A servo has to draw a locking pin, and this piece connects the two. Ten a year, outdoors, dusty.

Heights are from the pin's axis, in mm. The servo's horn is a disc from 8.2 to 10 above it, with a vertical 1.6 hole on a 5 mm crank. The pin's head is 6 in diameter and has a vertical 1.6 hole through it. The two holes are 21 apart in plan. The horn turns 90 degrees while the pin slides straight, so both ends must swivel. The round pin can also roll a little in its guide.

Free height ends at 12 above the pin's axis, and at the head's underside below. A stalled servo gives 200 N mm. That is 40 N along the piece where it stands square to the crank, and up to 84 N with the pin drawn, where its line passes only 2.39 from the horn's axis. The piece must not fall out in a hard landing, and there is no room for clips or nuts.

A wire bent to a Z needs no clip: one leg points up into the horn, the other down into the pin's head, and horn and head hold it between them.

The middle runs 5.6 mm above the pin's axis, between head and horn. At 84 N the lower leg sees up to 84 × 5.6 = 470 N mm. In 1.5 mm wire that is about 1,420 MPa, which piano wire, with a strength of about 2,000 MPa, takes and soft wire would not. A 1 mm wire would reach 4,800 MPa. The 1.5 mm wire turns freely in the 1.6 mm holes.

The upper leg stands 1.5 mm above the horn, so it stays in when the pin rolls and the link tips or drops. It still ends 0.5 mm below the height limit. The lower leg ends flush with the head's underside. Bends have a 3 mm radius, the ends are chamfered for threading in, and a zinc flake coat keeps off rust.

The part in FreeCAD (millimetres):

```python
"""Release link. A Z of piano wire, captive between the horn above it and the pin's head below.

The origin lies under the horn's hole and 5.6 above the pin's axis, where the centre lines
of the upper leg and the middle would meet if the bend were sharp.
DECK_Z, PIN_Z and LINK_Z are heights above the rover's axle, and HORN_TOP is counted from DECK_Z.
"""

import math

import FreeCAD as App
import Part
from FreeCAD import Vector

LEAD = 0.3
HORN_TOP = 15
DECK_Z = 30
PIN_Z = 35
PIN_HEAD = 6
LINK_L = 21
LINK_D = 1.5
LINK_R = 3
LINK_Z = 40.6
LINK_PROUD = 1.5  # the link's upper leg stands through the horn, so that it stays in when the round pin rolls in its guide
LINK_UP, LINK_DOWN = DECK_Z + HORN_TOP + LINK_PROUD - LINK_Z, LINK_Z - PIN_Z + PIN_HEAD / 2

mid = LINK_R * (1 - math.sqrt(0.5))  # from the sharp corner to the middle of the bend, along x and z
wire = Part.Wire([
    Part.LineSegment(Vector(0, 0, LINK_UP), Vector(0, 0, LINK_R)).toShape(),
    Part.Arc(Vector(0, 0, LINK_R), Vector(mid, 0, mid), Vector(LINK_R, 0, 0)).toShape(),
    Part.LineSegment(Vector(LINK_R, 0, 0), Vector(LINK_L - LINK_R, 0, 0)).toShape(),
    Part.Arc(Vector(LINK_L - LINK_R, 0, 0), Vector(LINK_L - mid, 0, -mid), Vector(LINK_L, 0, -LINK_R)).toShape(),
    Part.LineSegment(Vector(LINK_L, 0, -LINK_R), Vector(LINK_L, 0, -LINK_DOWN)).toShape(),
])
profile = Part.Wire([Part.makeCircle(LINK_D / 2, Vector(0, 0, LINK_UP))])
link = wire.makePipeShell([profile], True, False)

ends = [e for e in link.Edges
        if abs(e.CenterOfMass.z - LINK_UP) < 0.01 or abs(e.CenterOfMass.z + LINK_DOWN) < 0.01]
link = link.makeChamfer(LEAD, ends)

result = link
Part.show(result)
```
